Mud and stones must stay out of the hubs of our track wheels, where the axle nut sits. Design a cover that a mechanic can take off to reach that nut. It turns with the wheel, carries no load beyond knocks, and sees water, grit and pressure washing.

Take the wheel's end face as datum. It is flat out to 84 mm diameter, and the rim around it stands 4 mm proud. In the middle is a 46.98 mm bore, open for well over 10 mm. Six M4 threads, 9 mm deep, sit on a 60 mm circle. The fixed axle's end comes 0.2 mm out past the face and must never touch the cover. A fixed side plate hangs 34 mm outside the face. Twelve wheels on each robot take it, so 1,200 a year. Ten are road wheels, whose bearings have their own seals. The other two are idlers with open, greased taper roller bearings behind the cap, so there it must keep water out as well.

The axle stands still while the cap spins, so the cap needs a hollow over it. Its roof starts 3 mm above the wheel's face, which leaves 2.8 mm to the axle's end, and is 4 mm thick against stones.

A 72 mm flange, 4 mm thick, lies in the wheel's recess flush with the rim, so little catches on it. The roof stands 3 mm further out, far from the side plate. A 46.9 mm spigot, 3 mm deep, centres the cap in the bore with 0.08 mm of play, and six 4.5 mm holes take M4 screws. Metal on metal doesn't hold back a pressure washer, so on the two idlers a closed ring of sealant goes under the flange, inside the screw holes.

All of it is round, so it is turned from 6061 and then drilled in a jig. The aluminium doesn't rust where grit wears the powder coat through. The spigot is masked before coating: even 0.06 mm a side would add 0.12 mm to its diameter, and it has only 0.08 mm of play.

The part in OpenSCAD (millimetres):

```openscad
// Wheel cap.

$fn = 96;

WHEEL_CAP_R = 30;
eps = 0.01;

// Plain holes on a circle, that go depth down from height z.
module holes(radius, count, diameter, depth, z) {
    for (k = [0 : count - 1])
        rotate([0, 0, 360 * k / count])
            translate([radius, 0, z - depth - eps])
                cylinder(d = diameter, h = depth + 2 * eps);
}

module cap() {
    difference() {
        // Half the section, from [diameter / 2, z]
        rotate_extrude()
            polygon([
                [0, 3],
                [40 / 2, 3],
                [40 / 2, -3],
                [46.9 / 2 - 0.5, -3],
                [46.9 / 2, -3 + 0.5],
                [46.9 / 2, 0],
                [72 / 2, 0],
                [72 / 2, 4 - 1],
                [72 / 2 - 1, 4],
                [48 / 2, 4],
                [44 / 2, 7],
                [0, 7]
            ]);
        holes(WHEEL_CAP_R, 6, 4.5, 4, 4);
    }
}

cap();
```
